A lithium cell, 18.6 mm in diameter and 69 mm long, lies crosswise in saddles that are open to the front, and this part must keep it there when the product falls on its face and the cell pushes forward with 300 N. From the middle of the cell's axis, the case offers two 4.4 mm bosses for 2 mm screws at ±24 mm, 15.5 mm up, ending 13 mm behind, and two floor slots at ±24 mm, 12.6 x 2.7 mm, whose front faces lie 13.7 mm ahead; the floor is 12.7 mm below the axis and 2.4 mm thick. A foam pad, 2 mm thick when squeezed, goes between part and cell, wiring begins 22 mm ahead, except for the cell's own 4 mm lead, which rises from its top about 34 mm to one side of its middle, and one 4 mm lead that passes over the cell within 10 mm of its middle and at least 10 mm above the axis, and everything is fitted and driven from the front, 10,000 times a year.

Held only by its screws, the clamp would hinge forward at the bottom, so each leg is caught at both ends. It is injection moulded in ABS, drawn front to back.

- **Toes:** 12 mm wide, they reach about 1.9 mm into the floor slots and bear on their front faces.
- **Pillars:** hollow, they reach 24 mm back to the bosses. The screw heads sit deep inside on 1.8 mm floors. Each pillar's hood is open below, so the clamp goes in raised and drops on its bosses.
- **Legs:** 13.6 mm wide and 2.4 mm thick, with two ribs 8 mm deep in front of the cell. With 150 N over a 29 mm span the rib tips see about 14 MPa.
- **Plate:** 2.4 mm thick between the legs. This is the weak spot: with the load spread evenly over the pad the estimate is 30 to 45 MPa, and ABS yields at about 40, so it needs a drop test.

The model, in build123d:

```python
"""Cell clamp. Its plate lies under z = 0 before the cell; z points to the rear and y up, and the origin is 11.3 mm ahead of the middle of the cell's axis. CELL_Y, CELL_Z and the other places among the constants count from the case's own origin. Each ribbed leg stands with its toe in the floor, and is screwed to the rear wall through its pillar."""

import math
from build123d import *

def tan(degrees):
    return math.tan(math.radians(degrees))


DRAFT, RIB_DRAFT = 1, 0.5
FOAM_FITTED = 2
SCREW_HEAD = 3.8
CLEAR = 2.3
SPIGOT = 4.7
CELL_D, CELL_L, CELL_Y, CELL_Z = 18.6, 69, 47, 19
CRADLE_X = 24
CLAMP_Z = 34.5
CLAMP_T = 2.4
CLAMP_BOSS_Y = 60
PILLAR_D, PILLAR_BORE, PILLAR_FLOOR, PILLAR_HOOD = 9.4, 6.6, 1.8, 1
CLAMP_LOW, CLAMP_HIGH, CLAMP_RIB, CLAMP_RIB_H, CLAMP_RIB_X = 7, 27, 1.5, 8, 5
CLAMP_LEG, CLAMP_ROOT, PILLAR_ROOT = 13.6, 0.8, CLAMP_T / 2  # the legs are wide enough for the radii at their ribs and pillars
TOE_W = 12
TOE_Z = 4.4
CLAMP_Y = CELL_Y - CELL_D / 2 - FOAM_FITTED
ON = (Align.CENTER, Align.CENTER, Align.MIN)
UNDER = (Align.CENTER, Align.CENTER, Align.MAX)


def post(d, length, slope=RIB_DRAFT):
    """A boss or pin, d across at its tip on z = 0, that widens down to its root."""
    with BuildPart() as cone:
        Cone(d / 2 + length * tan(slope), d / 2, length, align=UNDER)
    return cone.part


toe, low, high, up = (z - CELL_Z for z in (TOE_Z, CLAMP_LOW, CLAMP_HIGH, CLAMP_Z))
reach = CLAMP_BOSS_Y - CLAMP_Y
with BuildPart() as ribs:
    with BuildSketch(Plane.XY.offset(-CLAMP_T - CLAMP_RIB_H)):
        with Locations((CRADLE_X, low + 0.2), (-CRADLE_X, low + 0.2)):
            with GridLocations(2 * CLAMP_RIB_X, 0, 2, 1):
                Rectangle(CLAMP_RIB, up + 1 - low, align=(Align.CENTER, Align.MIN))
    extrude(amount=CLAMP_RIB_H, taper=-RIB_DRAFT)
    with BuildSketch(Plane.YZ):  # deepest before the cell
        with Locations((0, -CLAMP_T)):
            Polygon((low, 0), (low, -CLAMP_RIB_H / 2), (low / 3, -CLAMP_RIB_H), (up / 3, -CLAMP_RIB_H), (up + 3, -CLAMP_RIB_H / 4), (up + 3, 0), align=None)
    extrude(amount=CELL_L, both=True, mode=Mode.INTERSECT)
with BuildPart() as clamp:
    with BuildSketch() as outline:
        with Locations((0, low)):
            Rectangle(2 * CRADLE_X, high - low, align=(Align.CENTER, Align.MIN))
        with GridLocations(2 * CRADLE_X, 0, 2, 1):
            with Locations((0, low)):
                Rectangle(CLAMP_LEG, up - low, align=(Align.CENTER, Align.MIN))
            with Locations((0, up)):
                Circle(CLAMP_LEG / 2)
            with Locations((0, toe)):
                RectangleRounded(TOE_W, -toe, 1, align=(Align.CENTER, Align.MIN))
        fillet(outline.vertices().filter_by_position(Axis.Y, high - 0.1, high + 0.1), 3)
    extrude(amount=-CLAMP_T)
    chamfer(clamp.edges().group_by(Axis.Y)[0].filter_by(Axis.X).group_by(Axis.Z)[0], 0.4)
    add(ribs.part)
    fillet(clamp.edges().filter_by(Axis.Y).filter_by_position(Axis.Z, -CLAMP_T - 0.1, -CLAMP_T + 0.1).group_by(SortBy.LENGTH)[-1], CLAMP_ROOT)
    pillars = (CRADLE_X, up, reach), (-CRADLE_X, up, reach)
    with Locations(*pillars):
        with Locations((0, 0, PILLAR_HOOD)):
            add(post(PILLAR_D, reach + PILLAR_HOOD, DRAFT))
    fillet(clamp.faces().filter_by(GeomType.CONE).group_by(Axis.Z)[-1].edges().group_by(Axis.Z)[0], PILLAR_ROOT)
    with Locations(*pillars):
        with Locations((0, 0, -PILLAR_FLOOR - 2)):
            add(post(PILLAR_BORE, reach, DRAFT), mode=Mode.SUBTRACT)
            Cone(PILLAR_BORE / 2, SCREW_HEAD / 2 + 0.3, 2, align=ON, mode=Mode.SUBTRACT)
        Cylinder(CLEAR / 2, PILLAR_FLOOR, align=UNDER, mode=Mode.SUBTRACT)
        Cylinder(SPIGOT / 2, PILLAR_HOOD, align=ON, mode=Mode.SUBTRACT)  # the hood comes down on its boss
        Box(SPIGOT, PILLAR_D, PILLAR_HOOD, align=(Align.CENTER, Align.MAX, Align.MIN), mode=Mode.SUBTRACT)

result = clamp.part
```
